- Keeps the thin skins of a drone's inner wing from buckling, just ahead of the main spar.
- Datum: span from the aircraft's middle, and aft from the root's leading edge, in mm.
- The spar is a tube 35 across, its axis 114 aft. A metal root fitting ends at 199 along the span, and a boom fitting begins at 672.
- Between the skins there is 52 of height at the inner end and 45 at the outer end.
- A rib 3 thick crosses from 420 to 423. It is cut down from above to 6 below the upper skin.
- The next support for the skin ahead is 5 thick, centred 63 aft at the inner end and 69 at the outer.
- The upper skin is 0.8 thick plastic and may be free over 27 at most.
- The skin is squeezed along the span at 3.8 g and in 50 °C sun.
- Mass counts. Quantity: 120 a year.

The skin needs many light supports rather than a few strong ones, so this is a strip of rigid foam, 5 mm thick and laser-cut.

It stands 94 mm aft. There its rear face touches the spar tube and can be bonded to it, and the free skin ahead is 26 mm wide at most, inside the limit of 27. It runs from 200 to 670 mm, clear of both fittings, and tapers with the wing from 52 to 45 mm high, so that it reaches both skins.

Where it meets the rib, a slot 3.4 mm wide comes up from below and leaves about 6 mm at the top. Rib and web are halved into each other, and the upper edge, which supports the squeezed skin, stays unbroken.

Eleven holes of 24 mm at a 38 mm pitch take out weight along the middle, away from the edges bonded to the skins. The spar tube touches the web along that middle too, so the bond to it holds only between the holes, over about 200 of the 470 mm.

The model, in CadQuery:

```python
"""Front root web, drawn lying flat: x runs along the span from the aircraft's middle, y is up from the wing's chord plane, and z is the web's thickness."""

import cadquery as cq

SIDES = (-1, 1)
GLUE = 0.07  # bond line between the web and a skin
PLAY = 0.1  # between the rib and the top of the web's slot
SKIN = 0.8
PLY = 3
WING_ROOT = 175
WING_END = 1794
ROOT_CHORD, END_CHORD, SPAR_AT = 380, 210, 0.3  # the spar's line is unswept
WING_THICK, WING_CAMBER, TRAILING = 0.145, 0.02, 1  # section
RIB_X = 420
WEB_ROOT, WEB_IN = 200, 670  # the web begins beyond the root fitting, and stops short of the hardpoint
WEB_Y = 94
WEB_T, WEB_LAP, WEB_PLAY = 5, 6, 0.4  # where a web crosses a rib, the rib is notched so deep from above and the web from below
WEB_HOLE, WEB_HOLE_PITCH = 24, 38  # lightening holes


def foil_point(s, up, chord, thick, camber=0.0, inset=0.0):
    """A point (aft, high) of a NACA four-digit section; s runs from 0 at the nose to 1 at the trailing edge."""
    def at(v):
        body = 5 * thick * (0.2969 * v - 0.126 * v ** 2 - 0.3516 * v ** 4 + 0.2843 * v ** 6 - 0.1036 * v ** 8) + TRAILING / 2 * v * v
        return cq.Vector(chord * v * v, 4 * camber * v * v * (1 - v * v) + up * body)
    along = (at(s + 1e-4) - at(s - 1e-4)).normalized()
    return at(s) + cq.Vector(along.y, -along.x) * (up * inset)


def foil_run(station, y, up, inset=0.0):
    """How far along its run the section's upper or lower side reaches y."""
    nose, *section = station
    a, b = 0.0, 1.0
    for _ in range(24):
        middle = (a + b) / 2
        if nose + foil_point(middle, up, *section, inset).x < y:
            a = middle
        else:
            b = middle
    return a


def foil_z(station, y, up, inset=0.0):
    """Height of the section's upper or lower side at y."""
    return foil_point(foil_run(station, y, up, inset), up, *station[1:], inset).y


def wing_station(x):
    chord = ROOT_CHORD + (END_CHORD - ROOT_CHORD) * (x - WING_ROOT) / (WING_END - WING_ROOT)
    return SPAR_AT * (ROOT_CHORD - chord), chord, WING_THICK * chord, WING_CAMBER * chord


def web_z(x, up):
    """Height of the web's upper or lower edge."""
    return up * min(up * foil_z(wing_station(x), WEB_Y + e * WEB_T / 2, up, SKIN + GLUE) for e in SIDES)


def web_holes():
    """The lightening holes lie evenly spaced in each bay."""
    holes = []
    for a, b in ((WEB_ROOT, RIB_X), (RIB_X, WEB_IN)):
        count = int((b - a - WEB_T) / WEB_HOLE_PITCH)
        holes += [(a + b + PLY) / 2 + (k - (count - 1) / 2) * WEB_HOLE_PITCH for k in range(count)]
    return [(x, (web_z(x, -1) + web_z(x, 1)) / 2) for x in holes]


stations = [WEB_ROOT + (WEB_IN - WEB_ROOT) * k / 8 for k in range(9)]
outline = [(x, web_z(x, up)) for up in SIDES for x in stations[::-up]]
slot_x = RIB_X + PLY / 2
slot_top = web_z(slot_x, 1) - WEB_LAP + PLAY

result = (
    cq.Workplane("XY")
    .polyline(outline)
    .close()
    .pushPoints(web_holes())
    .circle(WEB_HOLE / 2)
    .extrude(WEB_T)
    .cut(
        cq.Workplane("XY")
        .center(slot_x, slot_top - 50)
        .rect(PLY + WEB_PLAY, 100)
        .extrude(WEB_T)
    )
)
```
